The front support of a tube-shaped gripper on an underwater vehicle. It ties the gripper to a cross tube low in the frame; a second clamp further back grips it against turning.

Datum: the cross tube's axis.

- Gripper: 38 mm in diameter, running fore and aft with its nose dipped 10°. Its axis passes 38 mm above the datum, measured square to the gripper. Just ahead of this part it steps up to 42 mm; the step's position can follow this part.
- Cross tube: 22.2 mm in diameter, directly behind, with two M5 bolts through it, 32 mm apart and parallel to the gripper.
- A locking plate, 44 × 12 mm, lies flat under the bolt heads.
- Ground is 25 mm below the datum; stay at least 8 mm clear of it.
- Load: 76 N rearward along the gripper, when the vehicle pushes against something at full thrust.
- Sea and fresh water; hands and line touch it.
- 60 a year.

The load is small and the part sits in water, so PP is enough and can't corrode. It is milled from 10 mm sheet in one outline.

The 38.3 mm bore slips over the gripper without squeezing it; the rear clamp does the gripping. Under that push the gripper's 42 mm step bears on the clamp's front face, and the clamp leans on the cross tube behind it. At worst, 76 N × 38 mm bends the section through the bolt holes with about 4 MPa.

About 6 mm of material surrounds the bore. The sides run down at 7° to a foot 62 mm wide, which holds both bolts with plenty of edge. The foot ends 10 mm below the tube's axis, measured square to the gripper. With the 10° dip its front edge comes 13 mm below that axis, which leaves 12 mm to the ground.

The front outer edges are rounded to 2 mm for hands and line. The flat between them is still large enough for the locking plate.

CAD program (OpenSCAD, mm):

```openscad
// Front clamp. The origin is on the gripper's axis, at the clamp's front face; z runs aft along the gripper, y up.
// The cross tube's axis lies at y = -38, z = 21.1.

$fn = 180;

EDGE_R = 2;  // rounded front outer edges
POD_D = 38;
GRIPPER_UP = 38;
CLAMP_T = 10;
CLAMP_BOLTS = [-16, 16];
CLEAR = 5.5;  // M5
eps = 0.01;

r = POD_D / 2 + 6;
low = -GRIPPER_UP - 10;
lean = 7;
corner_r = 4;
corner_y = low + corner_r;
corner_x = (r - corner_r - corner_y * sin(lean)) / cos(lean);  // the sides are tangent to the top arc

// A disc with its front edge rounded.
module rounded_disc(radius) {
    rotate_extrude()
        polygon(concat(
            [[0, 0]],
            [for (a = [-90 : 5 : 0]) [radius - EDGE_R + EDGE_R * cos(a), EDGE_R + EDGE_R * sin(a)]],
            [[radius, CLAMP_T], [0, CLAMP_T]]
        ));
}

module body() {
    hull() {
        rounded_disc(r);
        for (side = [-1, 1])
            translate([side * corner_x, corner_y, 0])
                rounded_disc(corner_r);
    }
}

module clamp() {
    difference() {
        body();
        translate([0, 0, -eps])
            cylinder(r = POD_D / 2 + 0.15, h = CLAMP_T + 2 * eps);
        for (x = CLAMP_BOLTS)
            translate([x, -GRIPPER_UP, -eps])
                cylinder(d = CLEAR, h = CLAMP_T + 2 * eps);
    }
}

clamp();
```
